- Job: tie the eight arm pivots of a folding multirotor together on top of its upper body plate, and take their screw heads.
- Datum: body centre, X forward, on the plate's top face. The plate is 2.5 mm laminate with a central opening of ±66 by ±25 mm.
- Pivot screws: M4, at (±79.5, ±10.2) and (±16.5, ±37).
- Spacers under the plate have M2.5 threads at (±51, ±30).
- Two battery posts with 7 mm feet stand on this part at (0, ±27.5), screwed from below with M2.5.
- Battery inlets at (±43, 0) and sockets within ±36 by ±15 mm must stay reachable from above.
- Loads: 1.9 kN clamp force at each pivot; a knock on an arm pushes one pivot sideways with 465 N, shared by two plates.
- Outdoor use; 400 a year.

Eight clamped points round an opening call for one closed loop. I mill it from 3 mm 6061-T6 plate, anodised; at 400 a year a press tool isn't worth making.

The M4 heads bear on aluminium. Each gives 1,900 N over 24.6 mm², or 77 MPa, which the metal holds, while laminate under a small head would creep and lose the clamp force.

The outline is 175 x 86 mm, just enough to surround the pivots. The single opening nearly follows the plate's, so inlets and sockets stay in reach, and the band is still about 6 mm wide at its narrowest. Clearance holes are 4.2 mm for M4 and 2.8 mm for M2.5. The four spacer screws are countersunk. Behind the opening only the two rear pivots are drilled: a hole on the centre line there would take no screw and end on solid laminate. Corners are rounded 2.5 mm, which the 4 mm cutter can follow, and the top edges have a 0.6 mm chamfer for handling.

The part in CadQuery (millimetres):

```python
"""Reinforcing ring."""

import cadquery as cq

CLEAR = {2.5: 2.8, 3: 3.4, 4: 4.2}
SUNK_D = {2.5: 5.7, 3: 6.8}  # countersinks for ISO 10642
RING_T = 3
OPENING = [(63, 8), (66, 12), (66, 21), (62, 25), (24, 25), (21, 22.5)]
RING_TAIL_OPENING = [(61, 4.5), (65, 9.5), (65, 17), (60, 22), (51, 22), (48, 25), *OPENING[-2:]]
RING_RIM = [(87.5, 14), (84, 21), (53, 36.5), (47, 37), (44, 34.5), (26, 39), (21, 43), (12, 43), (9, 41)]
RING_CHAMFER = 0.6
RING_SPACER = (51, 30)
OUTER_PIVOT, INNER_PIVOT = (79.5, 10.2), (16.5, 37)
TRAY_Y = 55
POST_Y = 27.5
QUADRANTS = [(1, 1), (-1, 1), (-1, -1), (1, -1)]


def mirrored(points):
    """Each point in all four quadrants."""
    return [(sx * x, sy * y) for x, y in points for sx, sy in QUADRANTS]


PIVOTS = mirrored([INNER_PIVOT, OUTER_PIVOT])
RING_SPACERS = mirrored([RING_SPACER])
SHORT_POSTS = [(0, side * (TRAY_Y - POST_Y)) for side in (-1, 1)]


def rounded(points, radius):
    """A polygon with all its corners rounded."""
    return cq.Sketch().polygon(points + points[:1]).vertices().fillet(radius).reset()


def twofold(half):
    """An outline from its half above the X axis."""
    return half + [(x, -y) for x, y in half[::-1] if y]


def fourfold(quarter):
    """An outline from its first quadrant."""
    return twofold(quarter + [(-x, y) for x, y in quarter[::-1] if x])


opening = (
    cq.Workplane("XY")
    .placeSketch(rounded(twofold(OPENING + [(-x, y) for x, y in RING_TAIL_OPENING[::-1]]), 2.5))
    .extrude(RING_T)
)

result = (
    cq.Workplane("XY")
    .placeSketch(rounded(fourfold(RING_RIM), 2.5))
    .extrude(RING_T)
    .cut(opening)
    .faces(">Z")
    .edges()
    .chamfer(RING_CHAMFER)
    .faces(">Z")
    .workplane(origin=(0, 0, RING_T))
    .pushPoints(PIVOTS)
    .hole(CLEAR[4])
    .pushPoints(SHORT_POSTS)
    .hole(CLEAR[2.5])
    .pushPoints(RING_SPACERS)
    .cskHole(CLEAR[2.5], SUNK_D[2.5], 90)
)
```
